- Spaces 20 magnets evenly inside a wheel motor's steel cup, and tells the cover where the poles are, within 1°.
- Heights are from the cup's inner floor, radii from its axis. The cup's wall is at 30.8 mm, with a 2.4 mm corner radius at the floor.
- Magnets: 14° arcs, radius 28.8 to 30.26, from 2.4 to 10.4 mm high. Behind them stands a 0.5 mm steel ring of the same height. Both need support from below.
- Fixed stator parts reach radius 27.9 below the magnets, and 28.5 beside them.
- The cover has a fork with a slot about 1.8 mm wide at 15.2 mm, open downward, between radius 28.4 and 30.05. The fork must find its mate while its tip is still at 14.4 mm, before the cover enters the cup.
- Everything is glued with epoxy. 200,000 a year.

Opposite magnets pull together while the glue is wet, so something must hold them apart. PBT-GF30 is stiff and takes up little water, so the spacing stays true.

- A ring stands on the cup's floor, and its ledge at 2.4 mm carries magnets and steel ring clear of the corner radius. A cone on its outside clears that corner.
- Twenty fingers, 1.9 mm wide and all but one 5 mm high, fill the 2 mm gaps with about 0.06 mm of play a side at the root. Points lead the magnets in.
- The fingers begin at radius 28.85, just behind the magnets' faces, so they can't touch the stator.
- One finger grows to 14.9 mm and becomes the key. It meets the fork 0.5 mm before the cover enters the cup, and narrows to 1.69 mm to suit the slot.
- Half a degree of draft lets it leave a mould without slides. The gate sits on a flat, where its stub stays clear of the cup.

The part in build123d (millimetres):

```python
"""Magnet cage. A ring on the cup's floor with twenty fingers, which space the magnets; the long one, the key, stands on +X.
The cup's inner floor lies at z = 2.4 here, so each z is 2.4 mm more than the height above that floor."""

import math
from build123d import *

CUP_D = 64
CUP_T = 1.2
CUP_BEND_R = 2.4
CUP_Z0 = 1.2
CUP_FLOOR_Z = CUP_Z0 + CUP_T
CUP_IN_R = CUP_D / 2 - CUP_T
POLES = 20
MAGNET_Z = CUP_FLOOR_Z + CUP_BEND_R
CAGE_FOOT_R = (28, 28.5)  # its inside: on the cup's floor, and at the ledge
CAGE_LEDGE_R = 30.75  # magnets and flux ring stand on this ledge
CAGE_FOOT_BEVEL = 2  # height of the cone that clears the cup's corner
CAGE_FINGER_R = (28.85, 29.95)
CAGE_FINGER_W = 1.9
CAGE_FINGER_H = 5
CAGE_FINGER_POINT = 0.4
CAGE_KEY_Z = 17.3  # one long finger is the key that clocks the cover
CAGE_GATE_FLAT = 0.75  # the gate's stub, up to 0.5 high, stays clear of the cup's wall
CAGE_DRAFT = 0.5


def half_section(points):
    """A section to revolve about Z, through (r, z) points; a third number rounds that corner."""
    with BuildSketch(Plane.XZ) as section:
        with BuildLine():
            Polyline(*[p[:2] for p in points], close=True)
        make_face()
        for r, z, radius in (p for p in points if len(p) == 3):
            fillet(section.vertices().sort_by_distance((r, z, 0))[0], radius)
    return section.sketch


def cage_finger(top):
    """A drafted finger on +X, pointed to lead in the magnets or the cover's fork."""
    inside, outside = CAGE_FINGER_R
    with BuildPart() as finger:
        with BuildSketch(Plane.XY.offset(MAGNET_Z)):
            with Locations((inside, 0)):
                Rectangle(outside - inside, CAGE_FINGER_W, align=(Align.MIN, Align.CENTER))
        extrude(amount=top - MAGNET_Z, taper=CAGE_DRAFT)
        chamfer(finger.edges().group_by(Axis.Z)[-1].filter_by(Axis.X), CAGE_FINGER_POINT)
    return finger.part


(seat, ledge_in), finger, key = CAGE_FOOT_R, cage_finger(MAGNET_Z + CAGE_FINGER_H), cage_finger(CAGE_KEY_Z)
with BuildPart() as cage:
    revolve(half_section([(seat, CUP_FLOOR_Z), (CUP_IN_R - CUP_BEND_R, CUP_FLOOR_Z), (CAGE_LEDGE_R - 0.02, CUP_FLOOR_Z + CAGE_FOOT_BEVEL), (CAGE_LEDGE_R, MAGNET_Z), (ledge_in, MAGNET_Z)]), Axis.Z)
    # flat for the gate
    split(bisect_by=Plane((CAGE_LEDGE_R - CAGE_GATE_FLAT, 0, MAGNET_Z), z_dir=(-1, 0, math.tan(math.radians(2 * CAGE_DRAFT)))))
    add(key)
    with PolarLocations(0, POLES - 1, 360 / POLES, 360 - 360 / POLES):
        add(finger)

result = cage.part
```
